Design the housing for a feeder's splice board, which looks at the feed holes of two 8 mm tapes running forward. It also guides the tapes.

Measure from the board's centre, the tape deck and the feeder's middle plane (far side positive). Lanes lie at ±5.25 mm, feed holes at -7.5 and +3 mm. The board, 7.8 x 18.4 x 0.8 mm, lies 3.4 mm up and looks down, with eyes at -7.25 and +3.25 mm and a resistor at -4.2 mm on its underside. Its four thin wires leave downward between the lanes, 0.9 mm ahead of centre. A cap closes the top, 5 mm up. Tape is up to 1.1 mm thick, plus splices.

The frame is 17 mm across its flat cheeks, which run from 10.2 mm ahead to 5.7 mm behind, and reach 6.9 mm down (near) and 14.4 mm (far). The far pocket trough, 2.6 mm deep, breaks 0.2 mm through its cheek. Feeders stand at 21 mm pitch. Yearly need: 20,000.

The housing straddles the frame on two legs. Tunnels, board bed and legs are moulded as one piece, in glass-filled nylon to stiffen outer walls under 1 mm thick.

It is 20.6 mm wide, which leaves 0.4 mm to the next feeder, so the screws are countersunk. Each tunnel is 8.3 mm wide and 1.8 mm high at its exit. Toward the oncoming tape it widens to 8.5 mm and rises to 4 mm, so that a new tape's end finds its way in. Windows of 6.2 x 3.8 mm open over the feed holes.

The wires go down a milled slot, 5 x 1 mm, in the 2.2 mm wall between the lanes.

Two M2 screws hold the far leg. The shorter near leg has a 0.4 mm barb for a groove in its cheek, so both sides are held down. Above the trough's floor the far leg stands back to 8.75 mm or more from the middle, clear of the trough.

The model, in CadQuery:

```python
"""Splice housing. Straddles both tapes; its origin is the middle of its board's underside, 3.4 mm above the tape deck, and x runs to the rear.
Places in the constants are the feeder's own: the board's centre lies at 118.5, the deck at 103. The leads go down inside the wall between the lanes."""

import cadquery as cq

HALF = 9.5  # half the frame's full width; its cheeks lie 1 mm deeper
DRAFT = 1  # of mouldings
CLEAR = {1.6: 1.7, 2: 2.2, 2.5: 2.7, 3: 3.4}  # ISO 273 clearance holes
COVER_T = 0.8
SKIN = HALF + COVER_T
LANE = 5.25  # half the lane pitch
SIDES = (-1, 1)  # near, far
TROUGH_DEEP = 2.6
LOW_DECK = 103
TROUGH_H = LOW_DECK - TROUGH_DEEP

SPLICE_X = (113.5, 131)
SPLICE_LEG_X = (108.5, 124)
SPLICE_TOP = 108
SPLICE_LEG_Y = 8.5
SPLICE_TUNNEL = 104.8
SPLICE_LEG_LOW = {-1: 97, 1: 89.5}
BARB = 0.4
BARB_H = 2
BARB_X = (SPLICE_LEG_X[0] + 2, SPLICE_LEG_X[1] - 2)
BARB_TOP, TUNNEL_R = SPLICE_LEG_LOW[-1] + BARB_H, 0.4
LEG_RELIEF, LEG_FLARE = {-1: (SPLICE_LEG_Y + 0.05, BARB_TOP), 1: (8.75, TROUGH_H - 0.1)}, 0.2  # each leg's inner face above a height: the far one clears the trough
SPLICE_SCREWS, SPLICE_SINK_D = [(111.5, 92.5), (118.5, 92.5)], 4.7
SPLICE_BOARD, SPLICE_BOARD_SIZE = (118.5, 106.4), (7.8, 18.4, 0.8)
SPLICE_EYES_Y = (-7.25, 3.25)
SPLICE_RESISTOR_Y = -4.2
SPLICE_PADS_X = -0.9  # from the board's centre
SPLICE_HALF = SKIN
SPLICE_TRACK = 8.3
SPLICE_MOUTH, SPLICE_WINDOW = (7, 0.1), (3.1, 1.9)  # length and flare; half length and half width
SPLICE_RECESS = (1.8, 0.8)
SPLICE_LEAD_WAY = (5, 1)


def box(x0, x1, y0, y1, z, height, taper=None):
    """A block from z, upward or downward, narrowing away from z if tapered."""
    return (
        cq.Workplane("XY", origin=(0, 0, z))
        .moveTo((x0 + x1) / 2, (y0 + y1) / 2)
        .rect(abs(x1 - x0), abs(y1 - y0))
        .extrude(height, taper=taper)
    )


def about(origin, corners):
    """Side-view places, measured from a piece's own origin."""
    return [(c[0] - origin[0], c[1] - origin[1]) for c in corners]


def splice_tunnel(s):
    """A tape's way through the housing, which widens and rises toward its mouth."""
    (x0, low), (x1, top), (_, roof) = about(SPLICE_BOARD, [(SPLICE_X[0], LOW_DECK), (SPLICE_X[1], SPLICE_TOP - 1), (0, SPLICE_TUNNEL)])
    y0, y1, (lead_in, flare) = s * LANE - SPLICE_TRACK / 2, s * LANE + SPLICE_TRACK / 2, SPLICE_MOUTH
    track = (
        cq.Workplane("XY", origin=(0, 0, low))
        .polyline([(x0, y0), (x1, y0 - flare), (x1, y1 + flare), (x0, y1)])
        .close()
        .extrude(top - low)
    )
    side = (
        cq.Workplane("XZ")
        .polyline([(x0, low), (x1, low), (x1, top), (x1 - lead_in, roof + 0.1), (x0, roof)])
        .close()
        .extrude(SKIN, both=True)
    )
    return (
        track.intersect(side)
        .edges()
        .filter(lambda e: e.Center().z > roof and abs(e.tangentAt(0).x) > 0.5)
        .fillet(TUNNEL_R)
    )


def leg_relief(s):
    """The room under the housing from its middle to one leg, which widens toward the oncoming tape."""
    (y, low), (x0, x1) = LEG_RELIEF[s], (x - SPLICE_BOARD[0] for x in SPLICE_LEG_X)
    return (
        cq.Workplane("XY", origin=(0, 0, low - SPLICE_BOARD[1]))
        .polyline([(x0, 0), (x1, 0), (x1, s * (y + LEG_FLARE)), (x0, s * y)])
        .close()
        .extrude(LOW_DECK - low)
    )


def splice_moulding():
    (x0, low), (x1, top) = about(SPLICE_BOARD, [(SPLICE_X[0], LOW_DECK), (SPLICE_X[1], SPLICE_TOP)])
    bed_x, bed_y = (size / 2 + 0.1 for size in SPLICE_BOARD_SIZE[:2])
    (window_x, window_y), (recess_x, recess_deep) = SPLICE_WINDOW, SPLICE_RECESS
    legs_x, screws = [x - SPLICE_BOARD[0] for x in SPLICE_LEG_X], about(SPLICE_BOARD, SPLICE_SCREWS)
    root, crest = -SPLICE_LEG_Y - 0.1, BARB - SPLICE_LEG_Y
    barb = [(root, SPLICE_LEG_LOW[-1]), (crest, BARB_TOP - 0.8), (crest, BARB_TOP), (root, BARB_TOP)]

    housing = box(x0, x1, -SPLICE_HALF, SPLICE_HALF, low, top - low, DRAFT / 2)
    for s, eye in zip(SIDES, SPLICE_EYES_Y):
        # tunnel, window over the feed holes, and leg
        housing = (
            housing.cut(splice_tunnel(s))
            .cut(box(-window_x, window_x, eye - window_y, eye + window_y, 0, -2))
            .union(box(*legs_x, s * SPLICE_LEG_Y, s * SPLICE_HALF, low, SPLICE_LEG_LOW[s] - LOW_DECK, DRAFT / 2))
        )
    # the near leg's barb snaps into the frame's groove, so that both legs hold the housing down
    housing = housing.union(
        cq.Workplane("YZ", origin=(BARB_X[0] - SPLICE_BOARD[0], 0, 0))
        .polyline(about((0, SPLICE_BOARD[1]), barb))
        .close()
        .extrude(BARB_X[1] - BARB_X[0])
    )
    for s in SIDES:
        housing = housing.cut(leg_relief(s))
    # bed for the board, and room for its resistor
    housing = housing.cut(box(-bed_x, bed_x, -bed_y, bed_y, 0, top))
    housing = housing.cut(box(-recess_x, recess_x, SPLICE_EYES_Y[0], SPLICE_RESISTOR_Y + 1, 0, -recess_deep))
    # two countersunk screws through the far leg
    return (
        housing.copyWorkplane(cq.Workplane("ZX", origin=(0, SPLICE_HALF, 0)))
        .pushPoints([(z, x) for x, z in screws])
        .cskHole(CLEAR[2], SPLICE_SINK_D, 90, depth=2)
    )


moulding = splice_moulding()
lead_way = (
    cq.Workplane("XY")
    .center(SPLICE_PADS_X, 0)
    .slot2D(*SPLICE_LEAD_WAY)
    .extrude(LOW_DECK - SPLICE_BOARD[1])
)

result = moulding.cut(lead_way)
```
